Close the top of a box-shaped rocker that carries a caster at each end. Its side plates, 16 mm thick, stand 140 mm apart; their top edges are level, 94.5 mm above the pivot axis, out to 415 mm each side of it, then turn straight up by a 50 mm radius. At each end a thick caster pad, whose tongue starts 423 mm out, has its underside 137 mm above the axis. Spring cups of 122 mm diameter move up and down through the cover, 305 mm each side of the pivot. Each caster twists its half of the rocker with 3.8 kNm, and the box's floor lies 162 mm below the cover. One per cart makes 100 a year.

The cover makes the section closed, and that is what resists the twist. The box encloses about 156 x 162 mm, so 3.8 kNm gives a shear flow of 75 N/mm, or 8 MPa in a 9.5 mm sheet. That thickness is chosen for sound welds to the thick side plates rather than for stress. Mild steel S235 suffices and folds well.

It is one strip, 140 mm wide, laser cut and bent up at both ends with a 15 mm inside radius. The ends rise 60 mm to meet the pads' undersides, so no corner joint is left open. The strip lies 8 mm inside the straight edges of the side plates, which leaves a ledge for a fillet weld from outside.

Two holes of 122.5 mm let the cups through with 0.25 mm all round. Welding can use that up: if the seam tilts the narrow strip beside a hole by 1 degree, its lower edge moves in by 0.17 mm, and paint takes more. So the holes are ground back to 122.5 mm after welding, until a cup drops through freely, and are masked from paint. Only 8.75 mm of sheet remains beside each; the side plates carry the load past there.

CAD program (CadQuery, mm):

```python
"""Rocker cover. The heights in the constants count from the floor, 225 mm below the pivot axis."""

import cadquery as cq

T10 = 9.53
R10 = 15
FORK_Z = 310
FORK_T = 18
SLEW_H = 32
SLEW_STEP = 4
SLEW_Z = FORK_Z + FORK_T
PAD_RECESS = 2
PAD_Z = SLEW_Z + SLEW_H + SLEW_STEP - PAD_RECESS
ROCKER_GAP = 140
ROCKER_WAIST = 319.5
WELD_LAND = 8
ROCKER_RISER = 415
COVER_Z = ROCKER_WAIST - WELD_LAND - T10
TONGUE_Y = ROCKER_RISER + WELD_LAND
PLUNGER_Y = 305
PLUNGER_PLAY = 0.5
CUP_D = 122
SIDES = (1, -1)  # left, right

PLUNGER_HOLES = [(0, s * PLUNGER_Y) for s in SIDES]


def rocker_web(inner_y, height):
    """A strip between the rocker's plates, bent up at both ends; its underside lies on z = 0."""
    inside = (
        cq.Workplane("XY", origin=(0, 0, T10))
        .box(ROCKER_GAP, 2 * inner_y, height - T10, centered=(True, True, False))
        .edges("|X and <Z")
        .fillet(R10)
    )
    return (
        cq.Workplane("XY")
        .box(ROCKER_GAP, 2 * (inner_y + T10), height, centered=(True, True, False))
        .edges("|X and <Z")
        .fillet(R10 + T10)
        .cut(inside)
    )


cover = (
    rocker_web(TONGUE_Y, PAD_Z - COVER_Z)
    .faces("<Z")
    .workplane(origin=(0, 0, 0))
    .pushPoints(PLUNGER_HOLES)
    .hole(CUP_D + PLUNGER_PLAY)
)

result = cover
```
